In a robot's wrist, a tilting body hangs between two cheeks. A reducer holds it on one side, and this part is its pivot on the other. A drive shaft also runs through the pivot at up to 3,030 rpm.

Distances run along the tilt axis from the wrist's centre. The body's face is at 95 mm, with a 90 mm bore and eight M10 threads on a 114 mm circle. The cheek holds a ball bearing of 140 × 175 × 18 mm between 120 and 138 mm. The drive shaft needs two 25 × 47 × 12 mm bearings, one starting at 58 mm and one ending at 150, with a 25 × 40 × 7 mm lip seal between them. Gear oil stands inside the body and must stay there. Sideways load reaches 12 kN; nothing may pass 165 mm. Yearly need: 800.

One turned piece can be pivot and bearing housing together, which keeps the tilt axis and the drive shaft on the same centre. I make it from C45 tube in two chuckings, drill it, and grind the fits.

A pilot just under 90 mm enters the body. An O-ring groove 85 mm from the wrist's centre closes the oil's way round the outside, and the lip seal sits in a 40 mm bore between the two 47 mm bearing seats. Beyond the body's face the diameter grows to 140 mm for the big bearing. A 148 mm collar from 138 to 150 mm holds its inner ring.

Eight 11 mm holes run the full 55 mm from the collar to the body's face, so all screws go in from outside. They leave 7.5 mm of steel under the bearing. Bending is slight: 12 kN on the 34 mm from face to bearing gives under 2 MPa. The bearing and the screw circle set the size.

CAD program (OpenSCAD, mm):

```openscad
// Trunnion.

$fn = 192;

EDGE = 0.5;
PILOT_PLAY = 0.06;
BEARING_GRIP = 0.012;
SEAT_GRIP = 0.02;
GROOVE = [2.4, 4];
CLEAR_10 = 11;
GEAR_SEAL = [25, 40, 7];
MITRE_BACK = 58;
CARTRIDGE_D = 90;
CARTRIDGE_Z = [138, 150];
TRUNNION_D = 140;
TRUNNION_BOLTS = [114, 8];
BEARING_6005 = [25, 32, 47, 12];
SWING_Y = [-74, 95];
CARTRIDGE_BEARINGS = [MITRE_BACK, CARTRIDGE_Z[1] - BEARING_6005[3]];
CARTRIDGE_RING_Z = 85;
eps = 0.01;

function unit(v) = v / norm(v);

// A turned profile, counterclockwise, with a lead-in on every square outside corner.
function chamfered(profile, size = EDGE) = let (n = len(profile)) [
    for (k = [0 : n - 1])
        let (
            p = profile[k],
            come = unit(p - profile[(k + n - 1) % n]),
            go = unit(profile[(k + 1) % n] - p)
        )
        each cross(come, go) > 0 ? [p - size * come, p + size * go] : [p]
];

// A bolt circle; it straddles x.
module ring(circle, count) {
    for (k = [0 : count - 1])
        rotate([0, 0, (k + 0.5) * 360 / count])
            translate([circle / 2, 0, 0])
                children();
}

module grooved(floor_d, z0, z1) {
    translate([0, 0, z0])
        difference() {
            cylinder(d = floor_d + 20, h = z1 - z0);
            translate([0, 0, -eps])
                cylinder(d = floor_d, h = z1 - z0 + 2 * eps);
        }
}

// A seat for a 6005 bearing in each end; the shaft's collar and its gear hold the two against their shoulders.
module bearing_housing() {
    pilot = (CARTRIDGE_D - PILOT_PLAY) / 2;
    body = (TRUNNION_D + BEARING_GRIP) / 2;
    flange = (TRUNNION_D + 8) / 2;
    seat = (BEARING_6005[2] - SEAT_GRIP) / 2;
    bore = GEAR_SEAL[1] / 2;
    seat_end = CARTRIDGE_BEARINGS[0] + BEARING_6005[3];

    rotate_extrude()
        polygon(chamfered([
            [pilot, MITRE_BACK],
            [pilot, SWING_Y[1]],
            [body, SWING_Y[1]],
            [body, CARTRIDGE_Z[0]],
            [flange, CARTRIDGE_Z[0]],
            [flange, CARTRIDGE_Z[1]],
            [seat, CARTRIDGE_Z[1]],
            [seat, CARTRIDGE_BEARINGS[1]],
            [bore, CARTRIDGE_BEARINGS[1]],
            [bore, seat_end],
            [seat, seat_end],
            [seat, MITRE_BACK]
        ]));
}

module trunnion() {
    difference() {
        bearing_housing();

        // An O-ring's groove in the spigot
        grooved(CARTRIDGE_D - 2 * GROOVE[0],
                CARTRIDGE_RING_Z - GROOVE[1] / 2,
                CARTRIDGE_RING_Z + GROOVE[1] / 2);

        // screw holes
        ring(TRUNNION_BOLTS[0], TRUNNION_BOLTS[1])
            translate([0, 0, SWING_Y[1] - 1])
                cylinder(d = CLEAR_10, h = CARTRIDGE_Z[1] - SWING_Y[1] + 2);
    }
}

trunnion();
```
